A paste printer's aluminium column has two open T-slots in its inner face. Below the camera they hold nothing and would collect food, so each needs a filler.

- Slot, measured from the column's face: mouth 6 mm wide through lips 2 mm thick; behind them 11 mm wide, down to a floor at 7.2 mm.
- Covered length: from the column's foot to a slot nut whose lower end is 244 mm above it.
- The outside should lie flush with the column's face, so that a cloth wipes across.
- It goes in from the front by hand, stays put when wiped and can be pulled out again.
- Splashes of paste, warm water and detergent; no load.
- Two a printer, 240 a year.

A filler of constant section, pushed in by hand, suits a soft extrusion cut to length: TPE, 244 mm long.

The section is a U with a 1 mm face and two legs. At the mouth it is 6.4 mm wide, 0.4 mm more than the slot. Just behind the 2 mm lips each leg steps out by 0.4 mm, which makes 7.2 mm across the barbs, so the strip catches behind the lips. From there the legs taper to 5.64 mm at their tips, which lead it in.

The extra 0.4 mm at the mouth keeps food out. A soft extrusion of this width varies by about 0.2 mm either way and the slot by about 0.15 mm, so a strip drawn only 0.04 mm wider than the slot can be up to 0.31 mm too narrow. At 6.4 mm the lips still squeeze the narrowest strip in the widest slot by 0.05 mm.

The legs reach 7.2 mm deep and stand on the slot's floor. That keeps the face flush: without them a thumb would push the strip in past the lips. The 4 mm of space between the legs lets them fold inwards as the barbs pass the mouth, and again when the strip is pulled out.

The part in CadQuery (millimetres):

```python
"""Lower slot strip."""

import cadquery as cq

SQUEEZE = 0.2  # on each side of the mouth; strip and slot together vary by 0.35 across it
SLOT_W = 6
SLOT_LIP = 2
SLOT_DEEP = 7.2
CAMERA_Z = 250
SLOT_NUT_L = 12


def strip_section():
    """Flush with the column's face; two barbed legs snap behind the slot's lips and stand on its floor."""
    half, inner, wall, barb, tip = SLOT_W / 2 + SQUEEZE, 2.02, 1, 0.4, SLOT_DEEP
    leg = [(0, half), (SLOT_LIP, half), (SLOT_LIP, half + barb), (tip, inner + 0.8), (tip, inner), (wall, inner)]
    return cq.Workplane("XY").polyline(leg + [(x, -y) for x, y in reversed(leg)]).close()


strip = strip_section().extrude(CAMERA_Z - SLOT_NUT_L / 2)

result = strip
```
